Four small supports join the sheet-metal body of a guided cart to its deck. Each belongs to the inside of an upright end wall of 1.2 mm steel and rests over the deck on 0 to 4 mm of packing that sets the body's height. With the nominal 2 mm of packing, the deck's top is 7.5 mm above the wall's lower edge. The body must unfasten from below with only a screwdriver or key, since nobody can hold a nut inside. When two people lift the 46 kg cart by its body, each support carries about 113 N. There is 55 mm of free room inward from the wall. The cart runs indoors, and 600 are needed a year.

An angle does this: one leg spot welded to the wall, the other lying over the deck. I fold it from DC01, the same steel as the wall, but 2 mm thick where the wall is 1.2, since it takes the lifting load in bending.

It is 60 mm long, 22 mm high and reaches 28 mm inward. Two 6.4 mm holes, 19 mm from the wall and 30 mm apart, hold M5 clinch nuts, so the screws go in from under the deck with nothing to hold above. That distance also leaves room between the nuts and the bend for pressing them in.

In a lift the deck hangs from the screws, 17 mm from the inner face of the upright leg: 113 × 17 = 1.9 N m on 60 × 2² / 6 = 40 mm³, or 48 MPa. The flat underside lets the packing slide in round the screws. It is powder coated with the body, threads masked.

CAD program (FreeCAD, mm):

```python
"""Shell foot."""

import math
import FreeCAD as App
import Part
from FreeCAD import Vector

FOOT_L = 60
FOOT_W = 28
FOOT_H = 22
FOOT_T = 2
FOOT_HOLE = 19
FOOT_PITCH = 30
CLINCH = {4: (5.4, 7.9, 2), 5: (6.4, 8.7, 2), 6: (8.7, 11, 4)}  # clinch nuts: hole, body, height


def folded(h, w, t, y):
    """Section of an L-shaped sheet, bent to an inner radius of its thickness."""
    r = 2 * t
    outer = r - r * math.sqrt(0.5)
    inner = r - t * math.sqrt(0.5)
    edges = [
        Part.LineSegment(Vector(0, y, h), Vector(0, y, r)),
        Part.Arc(Vector(0, y, r), Vector(outer, y, outer), Vector(r, y, 0)),
        Part.LineSegment(Vector(r, y, 0), Vector(w, y, 0)),
        Part.LineSegment(Vector(w, y, 0), Vector(w, y, t)),
        Part.LineSegment(Vector(w, y, t), Vector(r, y, t)),
        Part.Arc(Vector(r, y, t), Vector(inner, y, inner), Vector(t, y, r)),
        Part.LineSegment(Vector(t, y, r), Vector(t, y, h)),
        Part.LineSegment(Vector(t, y, h), Vector(0, y, h)),
    ]
    return Part.Face(Part.Wire([e.toShape() for e in edges]))


def make_shell_foot():
    """X = 0 is the wall's inner face; Z = 0 is the underside, welded 9.5 mm above the wall's lower edge."""
    part = folded(FOOT_H, FOOT_W, FOOT_T, -FOOT_L / 2).extrude(Vector(0, FOOT_L, 0))
    for y in (-FOOT_PITCH / 2, FOOT_PITCH / 2):
        part = part.cut(Part.makeCylinder(CLINCH[5][0] / 2, FOOT_T, Vector(FOOT_HOLE, y, 0)))
    return part


result = make_shell_foot()
Part.show(result)
```
